Two parallel girders carry a travelling bridge, and when only one end is driven the pair tries to shear out of square. Design the diagonal that stops this in a bay; we need 48 a year.

Take the middle of the bay as datum. The girders' bottom flanges are 200 mm wide, with inner edges 510 mm to either side, and their undersides are level. Cross members 80 mm wide close the bay, centred 750 mm ahead and behind. The shear to carry is 4.1 kN, in either direction. The surface of a sludge bed lies 200 mm below the flanges, and the air is wet.

At 45 degrees the diagonal carries 4.1 / cos 45° = 5.8 kN, pulling or pushing. Pushing decides the section. Between the flange edges 1,442 mm is free, and a 40 x 40 x 4 angle buckles there at about 18 kN even with hinged ends, three times the load.

An angle suits the joint too: one leg lies flat against the flange undersides for welding and the other hangs down 40 mm, far above the bed. At 1,800 mm long it overlaps each flange by about 180 mm, while its ends stay clear of the cross members.

It is S235 angle, sawn square at both ends. Bare, it would rust in the wet air, so each lap is welded all round to shut the damp out, and the brace is then painted with the girders. The overlap makes mitres and gussets unnecessary.

CAD program (FreeCAD, mm):

```python
"""Plan brace, drawn upside down along X from the middle of its heel: the face at z = 0 goes against the flanges, and the leg that stands up here hangs down. It is fitted at 45 degrees to the girders."""

import FreeCAD as App
import Part
from FreeCAD import Vector


def angle(w, h, wall):
    return {"type": "angle", "w": w, "h": h, "wall": wall}


PLAN_BRACE = angle(40, 40, 4)
PLAN_BRACE_L = 1800


def stock(section, start, end):
    """A length of a stock section."""
    w, h, wall = section["w"], section["h"], section["wall"]
    points = [(0, 0), (w, 0), (w, wall), (wall, wall), (wall, h), (0, h), (0, 0)]
    outline = Part.makePolygon([Vector(start, y, z) for y, z in points])
    return Part.Face(outline).extrude(Vector(end - start, 0, 0))


def make_plan_brace():
    return stock(PLAN_BRACE, -PLAN_BRACE_L / 2, PLAN_BRACE_L / 2)


result = make_plan_brace()
Part.show(result)
```
